Needed: the backbone of an undriven thigh link that only measures how the sound leg moves. It joins a knee bearing block to a length slide and carries a cuff. Take the knee axis as datum, y up the thigh, x across.

On the outer face sit the knee block, M4 at (±13.5, 47) and (±13.5, 62); the slide's guide, M4 at (±16.5, 253) and (±16.5, 309); and an M6 clamp stud at (0, 294). A cover 59 mm wide, reaching to y = 324, also lands there, with 2.9 mm screws at (±24.5, 46) and (±24.5, 226). In it, at (0, 180), sits the wearer's stop button for the driven leg, normally closed and 15 mm across; its back, with the tags, is 8 mm off this part. The slide's bar, 24 mm wide, runs 4 mm off this part and comes down to y = 202 at its lowest. The cuff's spacer is on the leg side, M5 at (0, 73.5) and (0, 98.5).

Stops on the moving shank sweep a circle of 38 mm radius about the knee, partly in this part's plane. The link hangs about 1 kg and carries no drive torque. Keep it light and kind to hands. Thirty a year.

With no drive torque and no step between its neighbours, this can stay a flat plate: 3 mm 5052-H32, laser-cut with no bends.

It is 59 mm wide, flush with the cover, and runs from y = 40 to 322. The lower end stays 2 mm outside the circle that the shank's stops sweep.

Between the cuff screws and the slide nothing is fastened along the middle, and a round-ended window of 116 × 30 mm there would take out 3,290 mm² × 3 mm, about 26 g of the 134 g blank.

But it would open the cover toward the leg: a finger could get between the bar's end and the stop button, which close to 14.5 mm, and metal that bridges the button's tags would keep the driven leg live when the button is pressed. So the plate has no window, and weighs about 131 g with its holes.

The cuff and the clamp need threads that 3 mm of soft sheet can't give, so they get clinch nuts, in 6.4 and 8.7 mm holes drilled in a jig. The other screws pass plain holes. The plate is tumbled to take the laser's edge off, then anodised.

CAD program (FreeCAD, mm):

```python
"""Left thigh frame."""

import FreeCAD as App
import Part
from FreeCAD import Vector

CLEAR = {3: 3.4, 4: 4.5, 5: 5.5, 6: 6.6}
CLINCH_HOLE = {5: 6.4, 6: 8.7}
FRAME_T = 3
UPPER_Z = 17
FRAME_TOP = 322
LEVER_Y = 294
GUIDE_SCREWS = [(x, y) for x in (-16.5, 16.5) for y in (253, 309)]
LEFT_HALF = 29.5
LEFT_FRAME_END = 40
LEFT_BLOCK_SCREWS = [(x, y) for x in (-13.5, 13.5) for y in (47, 62)]
LEFT_BOSSES = [(s * 24.5, y) for y in (46, 226) for s in (-1, 1)]
CUFFS = {"thigh": (66, 72, 50, 86), "calf": (53, 47, 25, -133), "ankle": (39, 44, 25, -322)}
CUFF_PITCH = 25


def bores(points, d, z0, z1):
    """Upright cylinders between two heights."""
    return [Part.makeCylinder(d / 2, z1 - z0, Vector(x, y, z0)) for x, y in points]


CUFF_SCREWS = {size: [(0, y + s * CUFF_PITCH / 2) for s in (-1, 1)] for size, (*_, y) in CUFFS.items()}

plate = Part.makeBox(2 * LEFT_HALF, FRAME_TOP - LEFT_FRAME_END, FRAME_T, Vector(-LEFT_HALF, LEFT_FRAME_END, UPPER_Z))
plate = plate.makeFillet(3, [e for e in plate.Edges if e.BoundBox.ZLength > FRAME_T / 2])

# No window in the middle: the plate keeps fingers and metal from the bar's end and the stop button's tags
holes = bores(GUIDE_SCREWS + LEFT_BLOCK_SCREWS, CLEAR[4], 0, 40)
holes += bores(LEFT_BOSSES, CLEAR[3], 0, 40)
holes += bores(CUFF_SCREWS["thigh"], CLINCH_HOLE[5], 0, 40)
holes += bores([(0, LEVER_Y)], CLINCH_HOLE[6], 0, 40)

result = plate.cut(holes)
Part.show(result)
```
